The lid is the table on which a 9.5 mm, 3.4 g magnet ball rolls, drawn by four coils beneath. Heights are in mm from the top of the pads that carry it; x and y are from the case's centre.

- Opening: 66 square between the case walls, whose rim is at height 6.5.
- Pads: peelable, 16 x 4, at (17.5, 30), (-30, 17.5), (-17.5, -30) and (30, -17.5), each along its wall.
- Coils: tops at -0.5, middles at -3. Each coil's start lead crosses its top just beside the pad's end, and reaches -0.15. The ball's centre may be at most 10.5 above their middles, to keep the field strong.
- A finger pressing the centre with 5 N must not push the lid onto the coils.
- The coils must be seen through it, and it must come off for repair.
- Make 20 a year.

Two limits set the thickness. The ball's centre is 3 mm plus the lid plus 4.75 mm above the coils' middles, so 10.5 mm allows at most 2.75 mm of lid.

The finger sets the lower end. Taken as a beam 60 mm long between the pads, a 2 mm acrylic lid sags 0.16 mm under 5 N. The coils' start leads are only 0.15 mm below it, but they lie within 3.3 mm of the pads' middle lines, where it sags 0.03 mm. A 1 mm lid would sag eight times as much, 1.3 mm, and touch the coils 0.5 mm below. So it is 2 mm thick, and the ball's centre lies 9.75 mm above the coils' middles.

Acrylic is clear and doesn't conduct, so the lid adds no eddy currents that would brake the rolling magnet.

The lid is a plain 65.5 mm square, cut by laser. It has 0.25 mm of play on each side, so it drops in and peels off without binding. It has no holes or screws that could catch the ball.

CAD program (build123d, mm):

```python
"""Lid."""

from build123d import *

WIDTH = 70
SHEET = 2                           # set to the sheet as measured
INSIDE = WIDTH - 2 * SHEET
PANEL_PLAY = 0.5                    # of the lid between the walls, both sides together; the lid isn't cemented

with BuildPart() as lid:
    with BuildSketch():
        Rectangle(INSIDE - PANEL_PLAY, INSIDE - PANEL_PLAY)
    extrude(amount=SHEET)

result = lid.part
```
